We need the moving rod of an electric cylinder, hollow so the drive screw can enter it. Measure from its piston end.

The piston takes an M18 x 1 thread, 20 mm long, then an 8 mm deep pilot bore of 20 mm, so its face lies at 28. The outside runs in a 20.04 mm bush and a rubber wiper; at full stroke the bush starts at 57. A 14.42 mm plastic bush on the screw's tip slides in the bore. At the far end, 451 mm up, a separate tip screws in with an M16 x 1 tail, 18 mm long.

Push and pull reach 2,030 N. Fitters tighten both threads by hand and need something to grip that never damages the bush. Dust settles on the exposed length. Quantity 1,000 a year.

Hollow piston rod in C45 is sold already ground and hard chromed to 20 f7. Buying it saves us grinding and plating, and the chrome suits bush, wiper and dust. We cut it, turn and thread the ends, and hone the bore to 14.5 mm, which gives the tip bush 0.08 mm of play.

The weakest place is the relief behind the M18 x 1 thread. At 16.6 mm outside it has 1.05 mm of wall and 51 mm², so 2,030 N gives 40 MPa.

Spanner flats, 18 mm across and 12 long, lie from 34 to 46. That is outside the piston at 28 and still 11 mm short of the bush at full stroke. They leave 1.75 mm of wall.

The far end is tapped M16 x 1 for 21 mm, with its core bore to 24, so the 18 mm tail seats on its shoulder before the thread runs out.

CAD program (build123d, mm):

```python
"""Rod."""

from build123d import *

BARREL_L, CAP_L, HOUSING_L = 465, 28, 24
BOSS_H = 20
SPIGOT_H = 10
BUMPER_T = 6
BUMPER_SEAT = 3
EDGE = 0.3
STROKE = 350
OVERTRAVEL = 5
ROD_ID = 14.5  # honed: the tip bush slides in it
TRAVEL = STROKE + 2 * OVERTRAVEL
END_ROOM = SPIGOT_H - BUMPER_SEAT + BUMPER_T
PISTON_L = BARREL_L - 2 * END_ROOM - TRAVEL
ROD_SIZE, ROD_OUT = 20, 15
ROD_D = ROD_SIZE - 0.03  # hollow piston rod, sold ground and hard chromed to f7
ROD_PILOT, ROD_THREAD_D, ROD_THREAD_L, ROD_RELIEF_D, RELIEF_W = 8, 18, 20, 16.6, 2
ROD_FLATS, ROD_FLATS_L, ROD_FLATS_Z = 18, 12, 40
HEAD_L = 13
TAIL_D = 16
ROD_TAP = 21
ROD_CORE = 24
BOX_H = 38
PLATE_T = 10
PIVOT = 25
LUG_R = 10
Z_BOX = LUG_R + PIVOT
Z_PLATE = Z_BOX + BOX_H
Z_DECK = Z_PLATE + PLATE_T
Z_BARREL = Z_DECK + HOUSING_L
Z_CAP = Z_BARREL + BARREL_L
Z_NOSE = Z_CAP + CAP_L + BOSS_H
Z_PISTON = Z_BARREL + END_ROOM
Z_ROD = Z_PISTON + PISTON_L - ROD_PILOT - ROD_THREAD_L
Z_HEAD = Z_NOSE + ROD_OUT - HEAD_L
ROD_L = Z_HEAD - Z_ROD


def disc(d, z0, z1, mode=Mode.ADD):
    """A round boss or bore between two heights, at the current locations."""
    with Locations((0, 0, (z0 + z1) / 2)):
        Cylinder(d / 2, abs(z1 - z0), mode=mode)


def bore(d, z0, z1):
    disc(d, z0, z1, Mode.SUBTRACT)


def rim(part, d, z):
    """The circular edge of that diameter at that height."""
    return part.edges().filter_by(GeomType.CIRCLE).filter_by(lambda e: abs(2 * e.radius - d) < 0.001 and abs(e.arc_center.Z - z) < 0.001)


with BuildPart() as rod:
    disc(ROD_THREAD_D, 0, ROD_THREAD_L - RELIEF_W)
    disc(ROD_RELIEF_D, 0, ROD_THREAD_L)
    disc(ROD_D, ROD_THREAD_L, ROD_L)
    chamfer(rim(rod, ROD_THREAD_D, 0), 0.7)
    bore(ROD_ID, 0, ROD_L)
    bore(TAIL_D - 1, ROD_L - ROD_CORE, ROD_L)
    bore(TAIL_D, ROD_L - ROD_TAP, ROD_L)
    chamfer(rim(rod, ROD_D, ROD_L), EDGE)
    with Locations((0, 0, ROD_FLATS_Z)), GridLocations(0, ROD_FLATS + 2, 1, 2):  # spanner flats, which never reach the bush
        Box(ROD_SIZE, 2, ROD_FLATS_L, mode=Mode.SUBTRACT)

result = rod.part
```
